Between a toy's gear train and its 2.5 mm steel axle sits a slipping coil, and this piece must drive that coil while staying free to turn on the axle itself. Measured along the axle from the gearbox's middle plane, a PA6 wheel of 21 teeth (module 0.6, 20 degrees, shifted out 0.3 module) runs at 3.6 to 6.6 mm and 9.62 mm centres and must turn this piece 2.1 times as fast; the coil, 4.9 mm outside, sits on a drum that ends at 1.3 mm, with a straight 0.45 mm wire leg, 3.1 mm long, standing off tangentially at 0.8 mm, and a housing face stands at 7.05 mm. The coil slips at 7 to 14 N mm, a smaller gear passes 5.8 mm from the axle's axis at 0.4 to 3.6 mm, and 200,000 are made yearly.

A 2.1 step from 21 teeth needs 10, and acetal suits the PA6 mate. One moulding combines the pinion with a cup that reaches back over the coil.

The cup is 7.1 mm in diameter, which clears the passing gear by about 2.2 mm, and its 5.3 mm bore clears the coil by 0.2 mm all round. A 2.2 mm notch in its wall takes the wire leg and pushes it, so no fixing is needed: the piece just slides on over the leg.

The cup ends at 3 mm, before the 21-tooth wheel begins, because that wheel's tips would run into it. The teeth fill 3 to 6.6 mm. A 4.4 mm hub carries on to 6.9 mm and leaves 0.15 mm to the housing, with the same play at the drum.

The 2.6 mm bore is about 5.4 mm long, which keeps the pinion square on the axle. Teeth and bore share a mould half; the gate sits on the cup, where nothing runs.

The model, in FreeCAD:

```python
"""Axle pinion. It runs loose on the plain part of the axle; its cup lies over the slip spring and pushes that spring's leg."""

import FreeCAD as App
import Part
from FreeCAD import Vector
from math import acos, cos, pi, radians, sin, sqrt, tan

DRAFT = 0.6
PLAY = 0.2  # on the diameter; the bore runs on the axle with half of this
AXLE_D = 2.5
MODULE, PRESSURE_ANGLE, SHIFT, BACKLASH = 0.6, 20, 0.3, 0.12  # every gear is shifted out, which thickens its roots
PINION_TEETH = 10
PINION_FORM = (0.9, 1.3)
ROOT_RADIUS = 0.18
MESH_3 = (3.6, 6.6)
PINION_HUB_D = 4.4
HUB_PROUD, END_PLAY = 0.3, 0.15
DRUM_X = (-2.6, 1.3)
CUP_D, CUP_BORE, CUP_X = 7.1, 5.3, (-0.7, 3)  # the pinion's cup, whose notch takes the leg
NOTCH_WIDTH, NOTCH_ANGLE = 2.2, -38

Z = Vector(0, 0, 1)


def pin(diameter, start, end, draft=DRAFT):
    """A round boss or core pin along Z. It has the diameter at start and narrows toward end; a negative draft widens it."""
    length, base, direction = abs(end - start), Vector(0, 0, start), Vector(0, 0, end - start)
    if draft:
        return Part.makeCone(diameter / 2, diameter / 2 - length * tan(radians(draft)), length, base, direction)
    return Part.makeCylinder(diameter / 2, length, base, direction)


def hole(diameter, start, end, lead_in=0):
    """The tool for a hole along Z, chamfered at start."""
    tool = pin(diameter, start, end, draft=0)
    if lead_in:
        tool = tool.fuse(pin(diameter + 2 * lead_in, start, start + (lead_in + 0.05) * (1 if end > start else -1), 45))
    return tool


def teeth(count, form):
    """The outline of an involute gear with a tooth on +X and rounded roots."""
    alpha, pitch_r = radians(PRESSURE_ANGLE), MODULE * count / 2
    base_r, tip_r, root_r = pitch_r * cos(alpha), pitch_r + MODULE * (form[0] + SHIFT), pitch_r - MODULE * (form[1] - SHIFT)
    half = (MODULE * (pi / 2 + 2 * SHIFT * tan(alpha)) - BACKLASH / 2) / (2 * pitch_r) + tan(alpha) - alpha

    def flank(r, side):
        roll = acos(min(base_r / r, 1))
        angle = side * (half - tan(roll) + roll)
        return Vector(r * cos(angle), r * sin(angle), 0)

    radii = [base_r + (tip_r - base_r) * (k / 4) ** 2 for k in range(5)]

    def tooth_side(side):
        """The edges from the root circle to the tip, with the points at both ends."""
        points = [flank(r, side) for r in radii]
        y = points[0].y
        centre_r, centre_y = root_r + ROOT_RADIUS, y + side * ROOT_RADIUS
        centre = Vector(sqrt(centre_r**2 - centre_y**2), centre_y, 0)
        on_root = centre * (root_r / centre_r)
        on_side = Vector(centre.x, y, 0)
        middle = centre + (on_root + on_side - centre * 2).normalize() * ROOT_RADIUS
        spline = Part.BSplineCurve()
        spline.interpolate(points)
        edges = [
            Part.Arc(on_root, middle, on_side).toShape(),
            Part.LineSegment(on_side, points[0]).toShape(),
            spline.toShape(),
        ]
        return edges, on_root, points[-1]

    below, below_root, below_tip = tooth_side(-1)
    above, above_root, above_tip = tooth_side(1)
    tip = Part.Arc(below_tip, Vector(tip_r, 0, 0), above_tip).toShape()
    root_middle = Vector(root_r * cos(pi / count), root_r * sin(pi / count), 0)
    next_root = App.Rotation(Z, 360 / count).multVec(below_root)
    root = Part.Arc(above_root, root_middle, next_root).toShape()
    tooth = below + [tip] + above[::-1] + [root]
    outline = [edge.rotated(Vector(), Z, k * 360 / count) for k in range(count) for edge in tooth]
    return Part.Face(Part.Wire(outline))


PINION_HUB = (DRUM_X[1] + END_PLAY, MESH_3[1] + HUB_PROUD)

gear = teeth(PINION_TEETH, PINION_FORM).translated(Vector(0, 0, CUP_X[1]))
gear = gear.extrude(Vector(0, 0, MESH_3[1] - CUP_X[1]))
gear = gear.fuse(pin(PINION_HUB_D, MESH_3[1], PINION_HUB[1], draft=0))
gear = gear.fuse(pin(CUP_D, CUP_X[1], CUP_X[0])).removeSplitter()
gear = gear.cut(hole(CUP_BORE, CUP_X[0], PINION_HUB[0]))
notch = Part.makeBox(CUP_D / 2, NOTCH_WIDTH, PINION_HUB[0] - CUP_X[0], Vector(CUP_D / 4, -NOTCH_WIDTH / 2, CUP_X[0]))
gear = gear.cut(notch.rotated(Vector(), Z, NOTCH_ANGLE)).removeSplitter()
gear = gear.cut(hole(AXLE_D + PLAY / 2, *PINION_HUB, PLAY))

result = gear.removeSplitter()
Part.show(result)
```
